- Keeps a battery pack from rattling in a floor robot; two are used, one toward each end of the pack.
- Pack: 400 g, 135 mm long and 38 mm wide. Its long edges are rounded to 9.4 mm, so the flat top is 19 mm wide.
- The well's ceiling is 1 mm above the pack, and a screwed cover supports the pack from below.
- The robot is turned over whenever its brush is cleaned, and then the pack rests on these parts.
- The pack is warm in use and is replaced once or twice in the robot's life.
- 400,000 a year.

A gap of 1 mm with scatter from three parts calls for something soft. Foam 1.5 mm thick is pressed by a third, so it still touches when the gap comes out a little larger.

Each pad is 24 by 16 mm. The 16 mm stays on the flat of the pack's top, clear of the rounded edges where foam would peel. With the robot upside down, two pads carry 3.9 N on 768 mm², about 5 kPa, so the pack hardly moves.

Two small pads use less foam than one long strip and leave most of the pack's top free to shed heat. They are stamped from sheet, with 2 mm corners that do not lift.

The model, in CadQuery:

```python
"""Battery pad."""

import cadquery as cq

BATTERY_PAD = (24, 16, 1.5)

result = cq.Workplane("XY").box(*BATTERY_PAD, centered=(True, True, False)).edges("|Z").fillet(2)
```
